- Closes the top of a therapy glove's brace and anchors the two straps that hold the glove on the hand.
- Datum: x to the fingertips, y to the little finger, z up, in mm.
- The brace below is a curved skin. Its crest falls from z 3 near the knuckles to about -5 at the wrist, and its size follows the wearer's hand.
- Three 2.2 mm screws come up through the brace, from seats at (-36,-15,3), (-36,6,3) and (-78,-2,1).
- Palm strap, 15 wide, passes at (-32,-37), lying aslant there, and at (-37,24). Wrist strap, 35 wide, passes at (-86,-21) and (-84,17). Both are 1 mm tape and fold back on themselves, with 0.5 mm hook tape inside the fold.
- Four blocked fingers lift the brace with 1.4 N m. Over 75 mm that is about 10 N in each end of the palm strap.
- Nothing above z 15. Light; wiped with disinfectant.
- 200 a year.

The cover follows a brace that changes with the hand, so it is sintered in PA12, smoothed and painted.

The straps decide where the material goes. Over the middle the wall is only 1 mm, for mass. Toward the slots it is 2.2 mm, and 3.2 along the two slots on the little finger's side, all measured straight down. Square to the sloping flanks that is 2.0 and 2.7 mm, and the thin wall, which runs on some way down them, is only 0.8 to 0.9 mm there. On both sides the cover also stands clear of the brace, so that tape can pass underneath and fold back.

The slots are 3 to 3.8 mm wide for tape and hook tape together. The one where the palm strap lies aslant is 5.6. Their upper edges are rounded to 0.6 mm, because the tape is pulled over them each time the glove is put on. It also turns round the lower edge on the outer side of each slot. Left square, that edge would wear the tape, so it is rounded to 0.6 mm too.

Three 4.6 mm posts reach down to the brace's seats, with blind 1.7 mm pilots 6 mm deep. The screws enter from inside, so no screw head in the face collects dirt. Elsewhere the cover keeps 0.3 mm from the brace's skin, so the posts alone set its height.

The part in build123d (millimetres):

```python
"""Cover."""

import functools
import math
from build123d import *

BRACE_ROWS = {
    6: [(43, -36), (41, -18), (36, -8), (24, -2.5), (8, 1.5), (-12, 3), (-32, 1), (-47, -4), (-59, -12), (-70, -20), (-79, -27), (-84, -38), (-85, -52), (-82, -67)],
    -20: [(42, -36), (40, -18), (35, -8), (24, -2.5), (8, 1.5), (-12, 3), (-32, 0), (-47, -5.5), (-58, -13), (-69, -20), (-79, -26), (-85, -38), (-85.5, -52), (-82, -66)],
    -46: [(38, -36), (35, -20), (30, -10), (21, -3.5), (7, 1), (-10, 2), (-28, 0), (-42, -6), (-53, -15), (-63, -22), (-74, -27), (-81, -38), (-82, -52), (-79, -66)],
    -72: [(35, -36), (32, -21), (27, -12), (18, -5), (6, -0.5), (-8, 0.5), (-23, -1.5), (-36, -7), (-46, -16), (-54, -26), (-64, -33), (-73, -42), (-75, -54), (-72, -67)],
    -98: [(33, -36), (30, -22), (25, -13), (17, -7), (6, -3), (-6, -2), (-19, -4), (-31, -9), (-40, -18), (-47, -28), (-56, -37), (-65, -45), (-68, -56), (-66, -68)],
    -124: [(32, -38), (28, -25), (23, -17), (15, -11), (5, -7), (-5, -6), (-16, -8), (-27, -13), (-35, -21), (-41, -31), (-50, -40), (-59, -48), (-63, -58), (-62, -69)],
}
PLAY = 0.3
PILOT_D = 1.7
PILOT_DEEP = 6
BOSS_D = 4.6
COVER_SCREWS = [(-36, -15, 3), (-36, 6, 3), (-78, -2, 1)]
COVER_WALL, COVER_RIM, COVER_EDGE_R = 1, 2.2, 1.2
COVER_BAR, COVER_BAR_AT = 3.2, (-108, -15, 14, 40)  # it is thicker along the far slots: x and y from and to
COVER_SLOPES = (26, 34)
COVER_ROWS = [(-8, -38, 2, 24, -2, 3.5), (-18, -29, 7, 20, 4, 2.5), (-28, -22, 11, 13, 10, 1.2), (-38, -20, 11.5, 12, 11, 0.8), (-48, -18, 11, 11, 10.5, 0.8), (-58, -16, 10.5, 10, 10, 0.8),
              (-68, -14, 9.8, 10, 9.2, 0.8), (-78, -12, 9, 9, 8.4, 0.8), (-88, -11, 7.8, 8, 7.4, 0.8), (-98, -10, 6.2, 8, 5.8, 0.8), (-108, -10, 3, 8, 2.5, 0.8), (-118, -11, -3.5, 8, -4, 0.8)]
COVER_EDGE = [(-12.2, -29), (-13.4, -35.3), (-18.5, -40.5), (-29, -44.7), (-37.5, -47.3), (-42, -47), (-45.5, -44.6), (-49, -40.3), (-53, -36.4), (-58, -33.5), (-66, -31.3), (-87, -28.7),
              (-101, -26.8), (-107, -24), (-110.5, -15), (-112, -2), (-110.5, 10), (-106.5, 17.5), (-99, 20.9), (-76, 23.8), (-58, 26.1), (-42.5, 28.3), (-27, 30.7), (-22.3, 30.4), (-19.7, 27),
              (-18, 19.5), (-15.8, 8.8), (-14, -1.5), (-12.5, -16)]
COVER_SLOTS = [((-24.5, -33.9), (-39.6, -40.1), 5.6), ((-68.5, -23.6), (-103, -19.2), 3.8), ((-28, 25.8), (-46.5, 22.6), 3), ((-66.5, 18.7), (-102, 14.5), 3)]  # ends and width; the first is wider, for a flat strap that lies aslant in it
COVER_HOLLOW = [(-15, -31), (-22.5, 22), (-109, 9), (-109, -15), (-66, -20), (-42, -35)]
COVER_OPEN = [(-104, -60), (-15, -60), (-23, 45), (-104, 45)]  # here it stands clear of the brace, for the straps


def block(x0, x1, y0, y1, z0, z1):
    return Solid.make_box(x1 - x0, y1 - y0, z1 - z0, Plane((x0, y0, z0)))


def post(x, y, z0, z1, d):
    return Solid.make_cylinder(d / 2, z1 - z0, Plane((x, y, z0)))


@functools.cache
def skin(inset=0):
    """All that lies under the brace's skin, inset below it."""
    wires = []
    for x, row in BRACE_ROWS.items():
        row = [Vector(x, y, z) for y, z in row]
        ways = [(row[min(i + 1, len(row) - 1)] - p).normalized() + (p - row[max(i - 1, 0)]).normalized() if 0 < i < len(row) - 1 else row[min(i + 1, len(row) - 1)] - row[max(i - 1, 0)] for i, p in enumerate(row)]
        points = [p + Vector(0, -w.Z, w.Y).normalized() * inset for p, w in zip(row, ways)]
        floor = [Vector(x, p.Y, -80 - inset) for p in (points[-1], points[0])]
        wires.append(Wire([Edge.make_spline(points, parameters=list(range(len(points)))), *Wire.make_polygon([points[-1], *floor, points[0]], close=False).edges()]))
    return Solid.make_loft(wires)


@functools.cache
def roof(drop=0):
    """All that lies under the cover's face: two flanks and a crowned ridge, with soft creases."""
    wires = []
    for x, y0, z0, y1, z1, crown in COVER_ROWS:
        left, right = Vector(x, y0, z0 - drop), Vector(x, y1, z1 - drop)
        down = [Vector(0, side * math.cos(math.radians(a)), -math.sin(math.radians(a))) for side, a in zip((-1, 1), COVER_SLOPES)]
        ridge = [left + (right - left) * t + Vector(0, 0, 4.4 * crown * t * (1 - t)) for t in (0.17, 0.5, 0.83)]
        poles = [*(left + down[0] * s for s in (48, 22, 5)), left, *ridge, right, *(right + down[1] * s for s in (5, 16, 32))]
        floor = [Vector(x, p.Y, -45 - drop) for p in (poles[-1], poles[0])]
        face = Edge.make_bspline(poles, [0, 0, 0, *range(len(poles) - 2), *[len(poles) - 3] * 3], 3)
        wires.append(Wire([face, *Wire.make_polygon([poles[-1], *floor, poles[0]], close=False).edges()]))
    return Solid.make_loft(wires)


def slotted_roof(drop, slots):
    """All that lies under the cover where it is so thick, and fills these slots. Rounded where the two meet, it rounds the slots' lower edges."""
    with BuildPart() as under:
        add(roof(drop))
        for a, b, width in slots:
            with BuildSketch(Plane.XY.offset(-15)):
                SlotCenterPoint((Vector(a) + Vector(b)) / 2, a, width - 0.02)  # just clear of the slot's own walls
            extrude(amount=32)
        fillet([e for face in under.faces() for slot in face.inner_wires() for e in slot.edges()], COVER_EDGE_R / 2)
    return under.part


@functools.cache
def make_cover():
    posts = [post(x, y, z, 15, BOSS_D) for x, y, z in COVER_SCREWS]
    with BuildPart() as hollow:
        with BuildSketch(Plane.XY.offset(-14)) as outline:
            Polygon(*COVER_HOLLOW, align=None)
            fillet(outline.vertices(), 5)
        extrude(amount=30)
        add(roof(COVER_WALL), mode=Mode.INTERSECT)
        add(posts, mode=Mode.SUBTRACT)
    with BuildPart() as gap:
        with BuildSketch():
            Polygon(*COVER_OPEN, align=None)
        extrude(amount=20, both=True)
        add(posts, mode=Mode.SUBTRACT)
        add(slotted_roof(COVER_RIM, COVER_SLOTS[:2]), mode=Mode.INTERSECT)
        add(block(*COVER_BAR_AT, -20, 20) - slotted_roof(COVER_BAR, COVER_SLOTS[2:]), mode=Mode.SUBTRACT)
    with BuildPart() as cover:
        with BuildSketch(Plane.XY.offset(-14)):
            with BuildLine():
                Spline(COVER_EDGE, periodic=True)
            make_face()
        extrude(amount=30, dir=(0, 0, 1))
        for a, b, width in COVER_SLOTS:
            with BuildSketch(Plane.XY.offset(-15)):
                SlotCenterPoint((Vector(a) + Vector(b)) / 2, a, width)
            extrude(amount=32, mode=Mode.SUBTRACT)
        add(roof(), mode=Mode.INTERSECT)
        face = cover.faces().filter_by(GeomType.BSPLINE).sort_by(SortBy.AREA)[-1]
        fillet(face.outer_wire().edges(), COVER_EDGE_R)
        face = cover.faces().filter_by(GeomType.BSPLINE).sort_by(SortBy.AREA)[-1]
        fillet([e for slot in face.inner_wires() for e in slot.edges()], COVER_EDGE_R / 2)
        add(skin(-PLAY), mode=Mode.SUBTRACT)
        add(gap.part, mode=Mode.SUBTRACT)
        add(hollow.part, mode=Mode.SUBTRACT)
        for x, y, z in COVER_SCREWS:
            add(post(x, y, z, z + PILOT_DEEP, PILOT_D), mode=Mode.SUBTRACT)
    return cover.part


result = make_cover()
```
